Lines that cross the pump room in a wafer grinder's base have to be held up under its ceiling, clear of the wet floor tray: a motor's two cables (8.1 and 5.3 mm) below a 101.6 mm wide steel beam, and a 10 mm waste hose below a 9.5 mm steel deck. One holder serves each place, 60 a year in all, and it is fixed before the steel base is painted. Measured along the line from the holder's middle, cable ties sit at -160, -20 and 120 mm under the beam and at -120, 20 and 160 mm under the deck; a fitter working overhead must be able to pass each tie right round the holder, which bears only the weight of the lines. A 32 mm hole in the deck takes a hose's rubber grommet, whose lip is 36 mm across; its middle lies 218 mm along from the holder's middle, beyond the tie at 160 mm, and 25 mm to the side.

A tie has to go all the way round, so the holder is a bridge that stands off the steel. I fold one strip of 2.66 mm S235, 20 mm wide, into a hat 394 mm long and 25 mm high. That leaves 22 mm behind the rail, enough for a finger to guide the tie's end back.

The legs stand 350 mm apart. The outermost tie is 160 mm from the middle, so it keeps 15 mm from a leg. A finger 20 mm wide behind that tie needs 10 mm of this, and one shape suits both places. The rail needs no slots: ties can sit anywhere along it and be moved later.

The hole in the deck keeps the legs from standing further apart. At 400 mm a foot would end 222 mm from the middle and, reaching 10 mm to the side, cover 1 mm of the grommet's hole and 3 mm of the lip's seat. At 350 mm it ends 197 mm from the middle. Its nearest corner is then 21 mm along and 15 mm across from the hole's middle, which is 25.8 mm away; less the lip's 18 mm, that leaves 7.8 mm between foot and lip for the weld.

Both feet turn outward, where a welding torch reaches them; turned inward they would lie under the rail. S235 welds to beam and deck and is powder coated with them. Four bends in a laser-cut strip need no tooling for 60 a year.

The part in OpenSCAD (millimetres):

```openscad
// Plinth tie rail, drawn upside down: its feet stand on z = 0, the underside of beam or deck,
// and the rail lies above them. x runs along the line from the holder's middle.

$fn = 96;

MOUNT = 2.66;
TIE_RAIL_L = 350;  // between the legs; keeps a foot clear of the grommet in the deck
TIE_RAIL_W = 20;
TIE_RAIL_H = 25;

function left(way) = [-way.y, way.x];

// Arc of radius r in the corner p, between the unit directions a (in) and b (out)
function bend(p, a, b, r) =
    let (
        turn = atan2(cross(a, b), a * b),
        side = sign(turn),
        centre = p + side * (left(a) + left(b)) * r / (1 + a * b),
        start = atan2(a.y, a.x),
        steps = ceil($fn * abs(turn) / 360)
    )
    [for (i = [0 : steps])
        let (q = start + turn * i / steps)
        centre + side * r * [sin(q), -cos(q)]];

// Sheet bent along a line, with its metal on the left of it; the inside radius is one thickness.
module folded(line, t, width) {
    last = len(line) - 1;
    ways = [for (k = [0 : last - 1])
        (line[k + 1] - line[k]) / norm(line[k + 1] - line[k])];
    far = [for (k = [0 : last])
        let (a = ways[max(k - 1, 0)], b = ways[min(k, last - 1)])
        line[k] + (left(a) + left(b)) * t / (1 + a * b)];

    near_side = [for (k = [1 : last - 1])
        let (turns_left = cross(ways[k - 1], ways[k]) > 0)
        each bend(line[k], ways[k - 1], ways[k], turns_left ? 2 * t : t)];
    far_side = [for (k = [1 : last - 1])
        let (turns_left = cross(ways[k - 1], ways[k]) > 0)
        each bend(far[k], ways[k - 1], ways[k], turns_left ? t : 2 * t)];

    linear_extrude(height = width, center = true)
        polygon(concat(
            [line[0]], near_side, [line[last], far[last]],
            [for (i = [len(far_side) - 1 : -1 : 0]) far_side[i]],
            [far[0]]
        ));
}

module tie_rail() {
    half = [
        [TIE_RAIL_L / 2, TIE_RAIL_H - MOUNT],
        [TIE_RAIL_L / 2, 0],
        [TIE_RAIL_L / 2 + 22, 0]
    ];
    rotate([90, 0, 0])
        folded(concat([for (i = [2 : -1 : 0]) [-half[i].x, half[i].y]], half), MOUNT, TIE_RAIL_W);
}

tie_rail();
```
